Background: a hollow rivet joins the two halves of an air nipper. One end has a solid head; this part does the head's job at the other end.
- It sits on a 7 mm spigot, against a shoulder of 8.96 mm diameter, with an R0.3 radius in the corner between them. The spigot's soft end is then spread at 45° to 9 mm diameter and must finish 0.2 mm below the outer face.
- A hardened blade swings 7° against the inner face, in a 14.6 mm seat with an R0.5 corner.
- Shoulder to the tool's clamping cheek: 2 mm, to be filled exactly.
- Each cut pushes the blade against it with up to 3 kN, about two million times a year.
- Greased, with some plastic dust.
- Quantity: 1,000 a year.

The blade rubs on this ring under 3 kN, so it is 100Cr6, turned, hardened, and ground on both faces and in the bore. Both faces matter: one runs against the blade, the other is clamped by the cheek.

At 14 mm diameter it fills the blade's seat with 0.3 mm of clearance all round. The 0.3 mm edge chamfer brings the flat face in to 13.4 mm, inside the 13.6 mm where the seat's corner radius begins, so the collar bears flat.

The bore is 7.05 mm. The spigot enters freely and swells tight when it is spread. A 90° countersink opens to 9.4 mm at the outer face and matches the 45° flare, leaving the rivet's end sunk by 0.2 mm. The cheek therefore presses on the hard collar and not on the flare. About 0.5 mm of straight bore remains between the countersink and the small inner chamfer, whose 0.3 mm clears the radius at the spigot's root and lets the collar seat on the shoulder.

The model, in CadQuery:

```python
"""Thrust collar. The rivet's second head; origin in the inner face, on which the blade runs."""

import cadquery as cq

EDGE = 0.3  # edge break and small lead-in
RIVET_HEAD_D, RIVET_HEAD_H = 14, 2  # head and collar alike; each cut prises them apart with up to 3 kN
SPIGOT_D, FLARE_H, FLARE_SUNK = 7, 1, 0.2  # the rivet's soft end, flared in the collar below its face
COLLAR_BORE = SPIGOT_D + 0.05  # flaring swells the end tight in it

collar = (
    cq.Workplane("XY")
    .circle(RIVET_HEAD_D / 2)
    .extrude(RIVET_HEAD_H)
    .edges("%CIRCLE")
    .chamfer(EDGE)
    .faces(">Z")
    .workplane()
    .cskHole(COLLAR_BORE, SPIGOT_D + 2 * (FLARE_H + FLARE_SUNK), 90)
    .faces("<Z")
    .edges(cq.selectors.RadiusNthSelector(0))
    .chamfer(EDGE)
)

result = collar
```
